In a finger-tightened gas coupling, this part pushes a loose sleeve upward to squeeze an O-ring. Datum: the mouth of the coupling body, which faces down; distances are along the tube's axis.

- The body has a 1/2-28 UNEF male thread, 7.5 mm long from the mouth.
- A 6.35 mm tube passes through from below.
- The sleeve has a middle flange, 11.4 mm in diameter and 3 mm thick, and a 9.9 mm nose, 2.5 mm long, on either side. The upper nose enters the body.
- When finger-tight, the flange's upper face is 0.2 mm below the mouth. A further turn must be able to close that gap.
- The lower nose must be kept central.
- Gloved fingers only, no spanner.
- Made 160 times a year, for use near HF vapour.

The nut must push the sleeve squarely and turn easily in gloved fingers. It is turned from 316L bar, like most of the metalwork around HF.

Its floor is 2.5 mm thick with a 10.1 mm bore. The sleeve's lower nose fills that bore flush, with 0.2 mm of play, and is centred by it. The flange rests on the floor around the bore.

Above the floor the inside is 11.8 mm in diameter, so the 11.4 mm flange turns freely. The thread occupies the upper 9.1 mm. When finger-tight, 7.3 mm of it is on the body, with room left to close the last 0.2 mm.

The wall over the thread is 1.4 mm, at 15.5 mm outside. The lower 5.5 mm swells to 17.2 mm and carries 60 straight grooves for grip. The outer edges are chamfered 0.4 mm to spare gloves.

The model, in CadQuery:

```python
"""Knurled nut. z = 0 is its underside, 5.7 mm below the body's mouth when finger-tight; z points up."""

import cadquery as cq

NUT_L = 13
NUT_D = 15.5
KNURL_D = 17.2
KNURL_L = 5.5
KNURL_TEETH, KNURL_DEPTH, EDGE = 60, 0.25, 0.4
GLAND_D = 12.7
GLAND_CORE = 11.8
NUT_FLOOR, NUT_BORE, NUT_TAP = 2.5, 10.1, 9.1  # the bore centres the sleeve by its spare nose


def section(*points):
    """Half section of a round piece, from (diameter, z) corners."""
    return cq.Workplane("XZ").polyline([(d / 2, z) for d, z in points]).close()


nut = section(
    (NUT_BORE, 0), (KNURL_D - 2 * EDGE, 0), (KNURL_D, EDGE), (KNURL_D, KNURL_L - (KNURL_D - NUT_D) / 2),
    (NUT_D, KNURL_L), (NUT_D, NUT_L - EDGE), (NUT_D - 2 * EDGE, NUT_L), (GLAND_D, NUT_L),
    (GLAND_D, NUT_L - NUT_TAP), (GLAND_CORE, NUT_L - NUT_TAP), (GLAND_CORE, NUT_FLOOR), (NUT_BORE, NUT_FLOOR),
).revolve(360, (0, 0, 0), (0, 1, 0))

# straight knurl
knurl = (
    cq.Workplane("XY")
    .polarArray(KNURL_D / 2, 0, 360, KNURL_TEETH)
    .polygon(4, 2 * KNURL_DEPTH)
    .extrude(KNURL_L)
)

result = nut.cut(knurl)
```
